In a generator set's cabinet, 24 V controls sit beside live 400 V bars. With the control side open, nobody should be able to reach across.

Measure from the cabinet's lower left corner, and back from the inside of its front sheet.

- The wall stands 545 mm across and comes off with the front sheet. The controls' opening ends at 525 mm, and the breaker begins at 560 mm.
- The mounting plate lies 120 mm back, from 60 to 925 mm up. Inside, the cabinet's floor lies 2 mm up and its top 938 mm.
- Wires already laid cross at four heights. At 270 and 405 mm they are tied to the plate, up to 9 mm thick. At 560 and 872 mm they hang 25 to 28 mm before it, and need room for rubber edging.
- A lock's cam, 20 mm wide, swings behind the front sheet to 540 mm across, 875 mm up.
- 200 a year.

A wall of 2 mm DC01, laser-cut and folded once, stands between controls and bars. It runs from 4 to 936 mm up and is 118 mm deep, so 2 mm stay free below, above and behind it. A wall only as high as the mounting plate would end 58 mm above the cabinet's floor and 13 mm below its top, and a finger needs 12 mm. The nearest bar is 28 mm away.

An 18 mm flange along the front edge is welded to the front sheet. It turns toward the controls, and hides behind the 20 mm of sheet beside their opening. It stops 81 mm below the wall's top, which leaves 10 mm under the lock's cam.

The wires are in place before the front goes on, so all four ways are notches open to the rear, and the wall slips over them.

- **Two lower notches, 26 mm high and 9 mm deep:** they leave 11 mm before the plate, for wires of 9 mm tied flat to it. Notches 14 to 16 mm deep would leave 16 to 18 mm, and a finger would get through once it pushed the wires 1 mm aside. The edges are deburred, as the wires have only 2 mm of room.
- **Two upper notches, 76 mm high and 43 mm deep:** these wires hang well forward, and rubber edging takes some of the room.

Corners of 8 mm radius let the edging bend round.

The wall alone doesn't stop a reach across. Two more things are asked of its neighbours' designers.

- **A cover on each upper notch, from the cabinet's designer.** Inside its edging the notch leaves about 72 by 43 mm open, with a bar 28 mm beyond the wall. The cover is 3 mm GPO-3 laminate, 100 mm high and 68 mm deep, with a slot 11 mm high and 35 mm deep, open to the rear at the wires' height. On the control side the upper wires run 890 mm up, so their slot lies 18 mm above the notch's middle. Once the front is on, it slides back over the wires on the control side. Two 4.8 x 13 mm tapping screws hold it, on 2 mm spacers level with the edging. The wall has their 3.8 mm holes, 60 mm apart and 15 mm in front of the notch. The screws' points stand out 6 mm toward the bars, and stay 22 mm from the nearest.
- **Two fixed strips, from the mounting plate's designer.** The 58 mm under the plate and the 13 mm above it lead round behind the wall. The strips lie in line with the plate, from the cabinet's left side to 550 mm across. The lower one is 56 mm high, with slots 11 mm wide for the cables there, and the upper one 11 mm high.

Without the covers and strips a finger still gets across. With them no gap near the bars is wider than 11 mm. Beside the mounting plate's left edge 28 mm stay open, but the bars are over 500 mm from there.

The model, in CadQuery:

```python
"""Cabinet partition. x runs back from the inside of the cabinet's front sheet, y up, and z across toward the bars.
The cabinet's lower edge is at y = 1000, and z = 0 lies 547 mm across. The wires pass the notches with room."""

import math
import cadquery as cq

SHEET = 2  # canopy and cabinet
BEND_RADIUS = 3  # inside radius

CABINET_FRONT = -650
PLATE_Y = -530
WALL_Z = (1004, 1936)  # 2 free over the cabinet's floor and under its top
CT_WAY, STOP_WAY, TAP_WAY, SENSE_WAY = 1270, 1405, 1560, 1872  # heights at which wires pass the partition
NOTCH, NOTCH_R = (45, 76), 8  # depth and width of the two upper ways, which have edge trim
TIED_NOTCH = (11, 26)  # the same for the two lower ways; a finger needs 12
COVER_SCREW_X, COVER_SCREW_PITCH, COVER_HOLE = 60, 60, 3.8  # tapping screws 4.8 for the upper notches' covers
LOCK_AT = (1292, 1875)
FLANGE = 18

deep = PLATE_Y - CABINET_FRONT
outer = BEND_RADIUS + SHEET
flange_top = LOCK_AT[1] - 20  # the flange stops short of the lock
c = math.cos(math.radians(45))

plate = cq.Workplane("XY", origin=(outer, WALL_Z[0], -SHEET)).box(
    deep - 2 - outer, WALL_Z[1] - WALL_Z[0], SHEET, centered=False
)

# The bend and its flange, drawn in section and run up the front edge
flange = (
    cq.Workplane("XZ", origin=(0, WALL_Z[0], 0))
    .moveTo(outer, 0)
    .threePointArc((outer - outer * c, -outer + outer * c), (0, -outer))
    .lineTo(0, -FLANGE)
    .lineTo(SHEET, -FLANGE)
    .lineTo(SHEET, -outer)
    .threePointArc((outer - BEND_RADIUS * c, -outer + BEND_RADIUS * c), (outer, -SHEET))
    .close()
    .extrude(-(flange_top - WALL_Z[0]))
)

cover_holes = (
    cq.Workplane("XY", origin=(0, 0, -SHEET))
    .pushPoints([(COVER_SCREW_X, way + s * COVER_SCREW_PITCH / 2) for way in (TAP_WAY, SENSE_WAY) for s in (-1, 1)])
    .circle(COVER_HOLE / 2)
    .extrude(SHEET)
)

result = plate.union(flange).cut(cover_holes)

for z, reach, wide in ((CT_WAY, *TIED_NOTCH), (STOP_WAY, *TIED_NOTCH), (TAP_WAY, *NOTCH), (SENSE_WAY, *NOTCH)):
    notch = (
        cq.Workplane("XY", origin=(deep, z, -SHEET))
        .rect(2 * reach, wide)
        .extrude(SHEET)
        .edges("|Z")
        .fillet(NOTCH_R)
    )
    result = result.cut(notch)
```
